- The turning outer half of a robot's wheel hub, round a standing motor. 400 a year.
- Datum: the tyre's middle plane on the axle line; z outward (mm).
- Tyre: bore 132, width 36, bonded on, z -18 to 18.
- Magnet ring: 116 outside, 26 long, centred on z 0, bonded in. It runs 0.6 from the stator, so it must be true to the bearing.
- Outer bearing: 6003 (17 x 35 x 10), z 22 to 32, pressed in.
- Encoder ring: 60 outside, 2 thick, outer face at z 23.
- Hub cover: meets the drum at z -18 with a 116 spigot, 3 long, and six M4 screws on a 124 circle.
- An assembly mandrel leaves along the axis through the outer end; an 18 mm plug then closes the hole.
- Load: 834 N on the tyre at worst, 13 N m peak torque. Wet floors.

The 0.6 mm air gap decides how this is made. Rim, magnet bore, encoder pilot and bearing seat are all turned in one chucking of 6061-T6, so they share one axis.

The 116 bore inside the 132 rim leaves an 8 mm wall. The M4 threads on the 124 circle sit in its middle, with 2 mm of metal on either side. A 140 mm flange, 4 thick, stops the tyre on its outer side.

Past the magnets the bore steps in to 108, which gives the ring a shoulder at z 13. A 4 mm web then leads to a thick boss round the bearing, where the wheel load enters. The seat is 0.015 under the bearing's 35 mm for the press fit, and ends at a lip for the outer ring.

The boss closes at z 37, except for the 18 mm hole that lets the mandrel out.

The model, in OpenSCAD:

```openscad
// Hub drum.

$fn = 96;
eps = 0.01;

TYRE_W = 36;
RIM_D = 132;
FLANGE_D = 140;
FLANGE_T = 4;
ROTOR_D = 116;
HUB_ROOM_D = 108;
HUB_SCREW_PCD = 124;
HUB_CAP_D = 70;
HUB_CAP_END = 37;
RIM_HALF = TYRE_W / 2;
HUB_HALF = 22;  // the hub is dished to make room for the motor
BEARING_D = 35;
BEARING_W = 10;
HUB_PRESS = 0.015;
SEAL_D = 30;
MAGNET_HALF = 13;
HUB_PLUG_D = 18;
ENCODER_R = 26;
ENCODER_RING_W = 8;
ENCODER_SEAT = 1;

PITCH = [[3, 0.5], [4, 0.7], [5, 0.8], [6, 1]];

BEARING_END = HUB_HALF + BEARING_W;

function reversed(points) = [for (k = [len(points) - 1 : -1 : 0]) points[k]];

module ring(diameter, count, start = 0) {
    for (k = [0 : count - 1])
        rotate([0, 0, start + 360 * k / count])
            translate([diameter / 2, 0, 0])
                children();
}

// Hole going up from z = 0.
module drill(diameter, depth) {
    translate([0, 0, -eps])
        cylinder(d = diameter, h = depth + eps);
}

// Blind threads, drilled three pitches deeper.
module tap(diameter, depth) {
    pitch = lookup(diameter, PITCH);
    drill(diameter, depth);
    drill(diameter - pitch, depth + 3 * pitch);
}

function drum_outside() =
    let (
        rim = RIM_D / 2,
        flange = FLANGE_D / 2,
        cap = HUB_CAP_D / 2,
        lip = RIM_HALF + FLANGE_T,
        wall = HUB_HALF + FLANGE_T
    )
    [
        [rim - 1, -RIM_HALF],
        [rim, 1 - RIM_HALF],
        [rim, RIM_HALF],
        [flange, RIM_HALF],
        [flange, lip - 1],
        [flange - 1, lip],
        [HUB_ROOM_D / 2, wall],
        [cap + 6, wall],
        [cap, HUB_CAP_END]
    ];

function drum_inside() =
    let (
        rotor = ROTOR_D / 2,
        room = HUB_ROOM_D / 2,
        seat = (BEARING_D - HUB_PRESS) / 2,
        relief = SEAL_D / 2,
        pilot = ENCODER_R + ENCODER_RING_W / 2 + 0.025,
        floor_z = HUB_HALF + ENCODER_SEAT
    )
    [
        [rotor + 0.5, -RIM_HALF],
        [rotor, 0.5 - RIM_HALF],
        [rotor, MAGNET_HALF],
        [room, MAGNET_HALF],
        [room, HUB_HALF],
        [pilot, HUB_HALF],
        [pilot, floor_z],
        [seat + 0.5, floor_z],
        [seat, floor_z + 0.5],
        [seat, BEARING_END],
        [relief, BEARING_END],
        [relief, BEARING_END + 2]
    ];

difference() {
    // Half section (radius, z) of the drum.
    rotate_extrude($fn = 360)
        polygon(concat(
            drum_outside(),
            [[HUB_PLUG_D / 2, HUB_CAP_END], [HUB_PLUG_D / 2, BEARING_END + 2]],
            reversed(drum_inside())
        ));

    translate([0, 0, -RIM_HALF])
        ring(HUB_SCREW_PCD, 6)
            tap(4, 10);
}
```
